A reaction wheel in a satellite stands on the sloping top of a bent aluminium strip, 100 mm wide and 5 mm thick. The strip alone would fold at its bends. This part closes one side of it; a second closes the other.

Positions in mm, from the end of the strip's first foot and its mounting plane:
- The slope's underside runs from (77, 2) to (347, 191).
- The upright's inner face stands at 358, from 186 down to 12 high.
- Between them the strip bends with an inside radius of 7.
- The part must clear the mounting plane and leave the underside open, for the wheel's screws.
- The wheel weighs 10 kg; at 6 g that is 600 N, shared by both sides.
- 32 are needed a year.

A flat plate in shear stops the strip from folding, with one cut and no bend. Slope, upright and mounting plane give it a nearly triangular outline.

Strength hardly matters: 300 N over a plate 3 thick and up to 190 high is under 1 MPa. I choose 3 because it welds well to the strip's 5, and the same 5052-H32, which keeps fair strength beside a weld.

The plate lies against the strip's side edge and laps it by only 1. The other 4 of the edge stay bare as a ledge for the fillet weld. At the top bend the outline cuts straight across, which leaves a small opening there. The lower edge stops 1 above the mounting plane, so the bracket rests on its own feet. The plate is flat and has no holes, so one laser program serves both sides.

CAD program (CadQuery, mm):

```python
"""Wheel cheek."""

import math
import cadquery as cq


def sin(angle):
    return math.sin(math.radians(angle))


def cos(angle):
    return math.cos(math.radians(angle))


CHEEK_T = 3
WHEEL_TILT = 35
WHEEL_SEAT = 165
WHEEL_LEG = 2 * WHEEL_SEAT * sin(WHEEL_TILT) - 19 * cos(WHEEL_TILT)  # brings both feet to one level
WHEEL_BRACKET = (5, 7, [70, WHEEL_TILT, 2 * WHEEL_SEAT, -90 - WHEEL_TILT, WHEEL_LEG, 90, 50])  # t, r, run


def flats(strap):
    """Where each straight of a strap begins: x along it, z from its underside to its top."""
    t, r, run = strap
    places = [cq.Location()]
    for length, angle in zip(run[::2], run[1::2]):
        centre = t + r if angle > 0 else -r
        bend = cq.Location((length, 0, centre), (0, -angle, 0))
        places.append(places[-1] * bend * cq.Location((0, 0, -centre)))
    return places


def cheek_outline(strap, *straights):
    """A cheek closes a bent bracket's side, from these straights down to its foot."""
    faces = flats(strap)
    _, _, run = strap
    top = []
    for k in straights:
        for along in (0, run[2 * k]):
            x, _, z = (faces[k] * cq.Location((along, 0, 1))).toTuple()[0]
            top.append((x, z))
    return [(top[0][0], 1), *top, (top[-1][0], 1)]


WHEEL_CHEEK = cheek_outline(WHEEL_BRACKET, 1, 2)

result = cq.Workplane("XY").polyline(WHEEL_CHEEK).close().extrude(CHEEK_T).clean()
```
